An angle sensor reads the turn of a joint from a small magnet in the end of the joint's steel pin. The steel would draw off the magnet's field, so something must carry the magnet and keep it away from the pin. Four a year.

Everything counts from the pin's end face.

- The pin has a pocket 12.1 mm across and 4 mm deep, on its axis.
- The magnet is a disc, 6 mm across and 3 thick, magnetised across its diameter. Its outer face must stand 2 mm proud.
- The sensor's face is 3.2 mm out. Between lies a fixed cover with a 10 mm bore.

The part turns with the pin, indoors, and carries no load beyond its own weight. The magnet must stay centred, and must not turn in its seat.

The part has to be non-magnetic, so it is aluminium 6061, turned from bar in one setting. That keeps the seat concentric with the outside, and the magnet on the joint's axis.

It is a disc 12 mm across and 4 mm thick. It fills the pocket with 0.1 mm of play for glue and ends flush with the pin, clear of the fixed cover.

The magnet's seat is 6.1 mm across and only 1 mm deep. Of the 3 mm magnet, 2 mm then stand proud, which leaves 1.2 mm to the sensor. Under the magnet there are 3 mm of aluminium before the steel begins, and 3 mm all round. A deeper seat would bring the magnet nearer to the steel and farther from the sensor. Glue holds both joints, since nothing pulls on them.

The model, in CadQuery:

```python
"""Magnet holder."""

import cadquery as cq

HOLDER_D, HOLDER_T, MAGNET_D, MAGNET_SUNK = 12, 4, 6, 1

result = (
    cq.Workplane("XY")
    .circle(HOLDER_D / 2)
    .extrude(-HOLDER_T)
    .cut(cq.Workplane("XY").circle((MAGNET_D + 0.1) / 2).extrude(-MAGNET_SUNK))
)
```
